Three trays meet at one cross frame in the cabin of a model glider: battery, servo and camera tray. The frame carries an end of each. Heights are from the belly datum, widths from the centre plane.

- Frame centre 189 mm aft of the nose. Shell inner half-width: about 30 mm at height 31, 38 at 50, 40 at 58.
- A 2 x 8 mm screw through the shell each side, at height 50.
- Battery tray: underside at 55, 3 mm thick, half-width 21.85 at the frame, glued to it.
- Servo tray: underside at 41, half-width 14 at the frame, glued to it.
- Camera tray: underside at 88, held by two 2 x 9.5 mm screws from above, 28.3 mm off centre. It must come off for service.
- Motor leads pass on the right, at heights 64 to 78, about 24 mm off centre.
- Loads in a 10 g landing: 9 N down from the camera tray, 8 N up from the battery tray.
- 12,000 a year.

All three trays find their height from one laser-cut outline, so no spacers or brackets are needed. The material is 8 mm plywood, thick enough for 1.5 mm pilots in its edges: two for the shell screws and two for the camera tray.

The middle is stepped. A notch 28.2 mm wide drops to height 41 for the servo tray, and shoulders at 55 take the battery tray, with ears beside it up to 58. Nothing hooks over that tray: glue on the shoulders, 2 x 7.75 x 8 = 124 mm², holds it down against the 8 N, at under 0.1 N/mm².

Two posts, 6 mm wide, rise from the ears to height 88. They stand 31 mm off centre so that the motor leads pass inside them. Only above height 79 do their heads reach inward to 24.5 mm, where the tray screws need wood.

An arch 44 mm wide and 5 mm high in the lower edge passes air and leaves 5 mm of wood under the servo tray.

CAD program (CadQuery, mm):

```python
"""Middle former, drawn flat: x is the width from the centre plane, y the height from the belly datum, and z runs aft from the front face.
Two posts rise from its ears to carry the camera tray (PLUG in the names below); the motor's leads pass under their heads."""

import math
import cadquery as cq

DRAFT = math.tan(math.radians(1))
PLAY = 0.1  # glue line and sliding play, a side
SCREW_LENGTH = 8
LONG_SCREW = 9.5
PILOT = 1.5
LEFT, RIGHT = -1, 1
WALL = 1  # of the shell
HULL = [
    (0, 68, 70, 73, 2, 3, 3, 3, 2), (5, 65, 70, 77, 5, 8, 9, 8, 5), (14, 60, 70, 84, 8, 13, 16, 13, 9),
    (28, 53, 70, 93, 13, 18, 22, 19, 13), (57, 43, 70, 112, 21, 27, 31, 27, 21), (93, 34, 70, 131, 26, 32, 37, 33, 28),
    (130, 25, 70, 146, 30, 36, 41, 37, 32), (167, 18, 71, 157, 33, 39, 43, 41, 36), (204, 14, 72, 165, 35, 40, 44, 42, 40),
    (242, 13, 72, 169, 36, 41, 44, 43, 42), (280, 14, 72, 170, 36, 41, 43, 42, 42), (311, 15, 70, 170, 36, 39, 40, 40, 42),
    (358, 16, 64, 168, 34, 36, 37, 37, 40), (400, 18, 58, 167, 32, 34, 34, 35, 37), (442, 20, 52, 164, 29, 31, 31, 33, 33),
    (475, 21, 48, 158, 27, 28, 28, 28, 26), (503, 22.5, 46, 148, 25, 26, 26, 19, 15), (517, 23.2, 46, 128, 24.2, 25.2, 25.2, 14, 8),
    (521, 23.4, 46, 100, 24, 25, 25, 15, 7), (527, 23.6, 46, 81, 23.6, 24.6, 24.6, 19, 9), (541, 24.2, 46, 68, 23, 24, 24, 22, 15),
    (565, 25, 46, 64, 22, 23, 23, 23, 19), (650, 27, 46, 68, 20, 21, 21, 21, 19), (750, 29, 48, 70, 19, 20, 20, 20, 18),
    (868, 31, 51, 71, 18, 19, 19, 19, 19), (912, 32, 52, 70, 12, 13, 13, 13, 16), (960, 35, 53, 70, 10, 11, 11, 11, 15),
    (1004, 37, 54, 68, 8, 9, 9, 9, 13)]
PLY, FORMER = 3, 8
FORMER_X = 189
FORMER_FOOT, FORMER_EAR, FORMER_SCREW_Z = 31, 58, 50
FORMER_ARCH = (44, 10)  # for air and leads
BATTERY_FLOOR, SERVO_FLOOR, PLUG_FLOOR = 58, 44, 91
BATTERY_SEAT = 22
SERVO_TRAY = (185, 14)
POST_Y = (31, 37)
POST_HEAD = (24.5, 79)
DECK_SCREW_Y = 28.3


def eased(rows, count, weight=1.0):
    """Sections at even steps, on curves that pass through the rows and never overshoot them."""
    steps = [math.hypot(b[0] - a[0], weight * max(abs(v - u) for u, v in zip(a[1:], b[1:]))) for a, b in zip(rows, rows[1:])]
    rates = [[(v - u) / h for u, v in zip(a, b)] for a, b, h in zip(rows, rows[1:], steps)]
    slopes = [rates[0], *([2 * p * q / (p + q) if p * q > 0 else 0 for p, q in zip(a, b)] for a, b in zip(rates, rates[1:])), rates[-1]]
    out = []
    for i in range(count):
        s, k = i * sum(steps) / (count - 1), 0
        while k < len(steps) - 1 and s > steps[k]:
            s, k = s - steps[k], k + 1
        t, h = s / steps[k], steps[k]
        out.append([(1 + 2 * t) * (1 - t) ** 2 * a + t * (1 - t) ** 2 * h * p + t * t * (3 - 2 * t) * b + t * t * (t - 1) * h * q
                    for a, b, p, q in zip(rows[k], rows[k + 1], slopes[k], slopes[k + 1])])
    return out


def frame(x, keel, chine, top, bilge, flank, half, side):
    """Poles of a half section's lower curve, keel to chine, and the next pole above it. It leaves the centre plane with draft."""
    low, high = chine - keel, top - chine
    poles = [(0, keel), (0.55 * bilge, keel + DRAFT * bilge), (bilge, keel + 0.1 * low), (flank, keel + 0.6 * low), (half, chine),
             (side, chine + 0.45 * high)]
    return [cq.Vector(x, y, z) for y, z in poles]


def inset(frames, wall):
    """The lower curves' poles, moved inward by a wall."""
    out, last = [], len(frames) - 1
    for i, f in enumerate(frames):
        ring = [cq.Vector(f[1].x, -f[1].y, f[1].z), *f]
        out.append([])
        for j, p in enumerate(f[:5]):
            around = (p - ring[j]).normalized() + (ring[j + 2] - p).normalized()
            along = frames[min(i + 1, last)][j] - frames[max(i - 1, 0)][j]
            inward = along.cross(around).normalized() * (wall / (around.Length / 2))
            out[-1].append(p + inward)
    return out


def hull(wall=0.0):
    """Splines along the hull, one through each pole of its lower sections."""
    frames = inset([frame(*r[:8]) for r in eased(HULL, 64, 2)], wall)
    parameters = [i / (len(frames) - 1) for i in range(len(frames))]
    return [cq.Edge.makeSpline(list(poles), parameters=parameters) for poles in zip(*frames)]


def crossing(edge, axis, value):
    """The point where a curve that rises along an axis (0, 1, 2) reaches a value."""
    low, high = 0.0, 1.0
    for _ in range(45):
        middle = (low + high) / 2
        if edge.positionAt(middle, mode="parameter").toTuple()[axis] < value:
            low = middle
        else:
            high = middle
    return edge.positionAt(low, mode="parameter")


def half_width(body, x, z):
    section = cq.Edge.makeBezier([crossing(rail, 0, x) for rail in body])
    return crossing(section, 2, z).y


def former_edge(x, thick, heights):
    room = hull(WALL)
    return [(min(half_width(room, x + way * thick / 2, z) for way in (-1, 1)) - PLAY, z) for z in heights]


def across(half):
    return [*half, *((-y, z) for y, z in reversed(half))]


def bore(seat, normal, diameter, depth):
    """A round hole into the work under a screw's seat."""
    return cq.Workplane(obj=cq.Solid.makeCylinder(diameter / 2, depth + 1, seat - normal * depth, normal))


def former_seat(x, z):
    """Point and outward normal of the right screw's seat on the hull, in the former's own frame."""
    body = hull()
    slope_x = half_width(body, x + 0.5, z) - half_width(body, x - 0.5, z)
    slope_z = half_width(body, x, z + 0.5) - half_width(body, x, z - 0.5)
    normal = cq.Vector(1, -slope_z, -slope_x).normalized()
    return cq.Vector(half_width(body, x, z), z, FORMER / 2) + normal * 0.01, normal


seat, notch, top = BATTERY_FLOOR - PLY, SERVO_TRAY[1] + PLAY, PLUG_FLOOR - PLY
post = [(POST_Y[1], top), (POST_HEAD[0], top), POST_HEAD, (POST_Y[0], POST_HEAD[1]), (POST_Y[0], FORMER_EAR), (BATTERY_SEAT, FORMER_EAR)]

# follows the hull, with an ear on each side for its screws
edge = former_edge(FORMER_X, FORMER, (FORMER_FOOT, (FORMER_FOOT + FORMER_SCREW_Z) / 2, FORMER_SCREW_Z, FORMER_EAR))
outline = [*edge, (POST_Y[1], FORMER_EAR), *post, (BATTERY_SEAT, seat), (notch, seat), (notch, SERVO_FLOOR - PLY)]
arch = cq.Workplane("XY").center(0, FORMER_FOOT).slot2D(*FORMER_ARCH).extrude(FORMER)  # arch for air and leads
result = cq.Workplane("XY").polyline(across(outline)).close().extrude(FORMER).cut(arch)

# pilot holes in the edges, and two more for the camera tray
point, normal = former_seat(FORMER_X, FORMER_SCREW_Z)
for side in (LEFT, RIGHT):
    result = result.cut(bore(cq.Vector(side * point.x, point.y, point.z), cq.Vector(side * normal.x, normal.y, normal.z),
                             PILOT, SCREW_LENGTH + 0.7))
    result = result.cut(bore(cq.Vector(side * DECK_SCREW_Y, top, FORMER / 2), cq.Vector(0, 1, 0), PILOT, LONG_SCREW - PLY + 0.7))
```
